A ceramic actuator inside this tube lifts it to open a valve. Heights are from the tube's lower end.

- Actuator: 11.5 mm in diameter, from 21.5 to 83.5 mm, up to 800 N. It pushes up on a nut on the tube's end and lifts 0.05 mm.
- A fixed bar, 5.4 mm wide and 3 mm thick, crosses the tube with its underside at 7.4 mm. Beside it there is room only between 2.7 and 5.9 mm from the centreline. Below it is a fixed ring of 12.4 mm bore.
- Disc springs under the bar, 8 mm in diameter and 3.4 mm high, push the tube down with 160 N.
- More disc springs, 10 mm in diameter, stand on the tube at 14.5 mm.
- O-rings of 15 mm bore guide it at 14, 24 and 34 mm and go on from above.
- Two M14 × 0.5 nuts sit above 75.5 mm.
- A 4.04 mm stud, 2.2 mm long, presses into the lower end.
- 5 to 50 °C. 4,000 a year.

With only 0.05 mm of lift, heat matters more than strength. Over 45 K a stainless tube would grow 48 µm along the actuator's 62 mm, while the ceramic hardly grows. Invar removes most of that.

The tube is turned, and the window for the bar is milled through it: 5.6 mm wide and 8.4 mm high, leaving 0.1 mm each side of the bar. The lower 12 mm is reduced to 11.2 mm to pass the ring and the room beside the bar. The two legs left by the window total about 28 mm², so even 800 N gives only 29 MPa.

Inside, an 8.2 mm bore holds the lower springs on a 4 mm floor. From 14.5 mm up, an 11.7 mm bore takes the upper springs and the actuator.

The thread is 14 mm against the 15 mm guide diameter, with a cone between them, so the O-rings pass over the thread and ride up without being cut.

CAD program (build123d, mm):

```python
"""Actuator tube, its lower end on z = 0. LEDGE_Z and the _Z heights summed from it start at the underside of the valve's block, 19.77 lower."""

from build123d import *

LEDGE_Z = 18.5
SEAT_DROP = 0.08  # the valve's diaphragm is pressed down this far to shut
DIAPHRAGM_T = 0.15
PRESSER_T = 1.2
PRESSER_SOCKET = 4
PRESSER_SOCKET_L = 2.5
TUBE_D, TUBE_L, TUBE_NECK_D, TUBE_NECK_L = 15, 85, 11.2, 12
TUBE_THREAD = (14, 0.5)
TUBE_LEAD = (70, 71.5)
TUBE_FLOOR, TUBE_STEP, TUBE_BORE, TUBE_SPRING_BORE = 4, 14.5, 11.7, 8.2
WINDOW_W, WINDOW_L = 5.6, 8.4
BRIDGE_T = 3
CLOSING_DISCS = dict(outside=8, inside=4.2, thick=0.4, fitted=0.49, count=7)  # each 0.6 free; stacks are picked for 160 N as fitted
TUBE_CHAMFER = 0.4
RING_Z = LEDGE_Z + DIAPHRAGM_T
PRESSER_Z = RING_Z - SEAT_DROP
TUBE_Z = PRESSER_Z + PRESSER_T
CLOSING_Z = TUBE_Z + TUBE_FLOOR
BRIDGE_Z = CLOSING_Z + CLOSING_DISCS["count"] * CLOSING_DISCS["fitted"]
PIN_Z = BRIDGE_Z + BRIDGE_T
WINDOW_AT = PIN_Z - BRIDGE_T / 2 - TUBE_Z
UP = (Align.CENTER, Align.CENTER, Align.MIN)


def rod(d, start, end, mode=Mode.ADD):
    with Locations((0, 0, start)):
        Cylinder(d / 2, end - start, align=UP, mode=mode)


def bore(d, start, end):
    rod(d, start, end, Mode.SUBTRACT)


def rims(builder, *places):
    """The round edges at each (diameter, height)."""
    return [edge for edge in builder.edges().filter_by(GeomType.CIRCLE) for d, z in places
            if abs(edge.radius - d / 2) < 0.001 and abs(edge.arc_center.Z - z) < 0.001]


with BuildPart() as tube:
    rod(TUBE_NECK_D, 0, TUBE_NECK_L)
    rod(TUBE_D, TUBE_NECK_L, TUBE_LEAD[0])
    with Locations((0, 0, TUBE_LEAD[0])):
        Cone(TUBE_D / 2, TUBE_THREAD[0] / 2, TUBE_LEAD[1] - TUBE_LEAD[0], align=UP)
    rod(TUBE_THREAD[0], TUBE_LEAD[1], TUBE_L)
    chamfer(rims(tube, (TUBE_NECK_D, 0), (TUBE_D, TUBE_NECK_L), (TUBE_THREAD[0], TUBE_L)), TUBE_CHAMFER)
    bore(TUBE_BORE, TUBE_STEP, TUBE_L)
    bore(TUBE_SPRING_BORE, TUBE_FLOOR, TUBE_STEP)
    bore(PRESSER_SOCKET, 0, PRESSER_SOCKET_L)
    with BuildSketch(Plane.YZ), Locations((0, WINDOW_AT)):
        SlotOverall(WINDOW_L, WINDOW_W, rotation=90)
    extrude(amount=TUBE_D, both=True, mode=Mode.SUBTRACT)

result = tube.part
```
